The front caster of a robot vacuum swivels under the chassis. This part joins its fork to the chassis and is the swivel's axis. Heights are in mm above the underside of the fork's hub.

- Fork hub: plastic, bore 3.94 from 0 to 4.1. The part must stay fixed in it.
- Chassis socket: plastic, bore 4.14 at height 4.4, widening to 4.26 at its top, 15.4. The part turns in it.
- Above the socket it is held by a DIN 6799 clip 3.2, 0.6 thick, and the caster must come off for repair.
- Roller below: radius 12, its axis 7.5 behind the swivel and 14.6 below the hub's underside.
- Load: up to 32 N upward at the roller.
- Wet floors, grit and hair.
- 100,000 a year.

At this volume a pin with a head is best upset from wire: no bar is turned to chips. Only the clip's groove, which upsetting can't form, is cut afterwards. Stainless 304 stands the wet floor.

The shank is 4 mm. It is 0.06 tight in the fork's hub and at least 0.14 free in the chassis, so it turns with the fork and wears only the long socket. 32 N at 7.5 mm gives 240 N mm, or 38 MPa in the shank.

The head is 6.8 across and keeps the pin from being drawn up through the hub. It is only 1.5 thick, because the roller's crown passes close below; 1.8 mm stays free.

The clip's groove starts 15.5 above the head, 0.1 mm over the socket. It is 0.65 wide for the 0.6 clip, which makes the end play 0.15 mm in all. The pin runs on past the groove and ends in a small chamfer that leads it into both bores.

The part in CadQuery (millimetres):

```python
"""Caster stem."""

import cadquery as cq

PIVOT_D = 4
CLIP_GROOVE = 3.2
CLIP_T = 0.6
COVER_X = (80, 101.5, 139)
CASTER_W = 16
CASTER_ROOF = 32
CASTER_SOCKET_TOP = 42


def turned(*outline):
    """An outline of (radius, z), revolved about Z."""
    return cq.Workplane("XZ").polyline(outline).close().revolve(360, (0, 0), (0, 1))


STEM_Z = CASTER_ROOF - 5.4
GRIPS = {"Caster stem": CASTER_SOCKET_TOP + 0.1 - STEM_Z, "Caster axle": CASTER_W + 6.4, "Pivot pin": COVER_X[2] - COVER_X[0] + 0.1}  # from the head to the clip
GROOVE_W = CLIP_T + 0.05


def pin_outline(grip):
    r, end = PIVOT_D / 2, grip + 2.4
    return [(0, -1.5), (3.1, -1.5), (3.4, -1.2), (3.4, 0), (r, 0), (r, end - 0.6), (r - 0.3, end), (0, end)]


grip = GRIPS["Caster stem"]

pin = turned(*pin_outline(grip)).cut(
    turned((CLIP_GROOVE / 2, grip), (PIVOT_D, grip), (PIVOT_D, grip + GROOVE_W), (CLIP_GROOVE / 2, grip + GROOVE_W))
)

result = pin
```
